- **Job:** trims and protects one end of the socket into which a flute's head joint is pushed.
- **Mates with:** a barrel of nickel silver, 46 mm long, 20.6 mm outside and 19.81 mm inside. One ring sits flush with each end of it.
- **Loads:** the head joint is a tight sliding fit, pushed in and pulled out daily. The mouth also takes knocks, and must stay round or the joint leaks.
- **Looks:** it is the most visible trim on the instrument, and should look traditional.
- **Surroundings:** sweat, breath and a polishing cloth.
- **Number:** 2 per flute, 2,000 a year.

The barrel's wall is only about 0.4 mm, so the mouth needs metal round it to stay round. I turn the ring from nickel silver tube, which matches the barrel in colour and solders well to it.

Its bore is 20.64 mm, which leaves 0.04 mm on the diameter for solder. The outside is 22.8 mm over three beads, and the grooves between them are 0.4 mm deep. Even at a groove, ring and barrel together are 1.1 mm thick. Stiffness against going oval grows with the cube of thickness, so the soldered mouth is some 20 times as stiff as the bare wall.

The length of 5.4 mm gives each bead 1.8 mm, wide and shallow enough for a small form tool. The beads are the traditional trim that the brief asks for. Both end faces are plain, so the ring can sit flush at either end.

The part in CadQuery (millimetres):

```python
"""Barrel ring."""

import cadquery as cq

BARREL_D = 20.6
RING_L, RING_D, BEADS = 5.4, 22.8, 3
SEAM = 0.04  # room for solder, on the diameter

bore = BARREL_D + SEAM
outside = RING_D
length = RING_L
beads = BEADS
sag = 0.4

root, pitch = outside / 2 - sag, length / beads

# An outline of (radius, height), revolved about Z.
outline = cq.Workplane("XZ").moveTo(root, 0)
for k in range(beads):
    outline = outline.threePointArc((outside / 2, (k + 0.5) * pitch), (root, (k + 1) * pitch))

result = (
    outline.lineTo(bore / 2, length)
    .lineTo(bore / 2, 0)
    .close()
    .revolve(360, (0, 0, 0), (0, 1, 0))
)
```
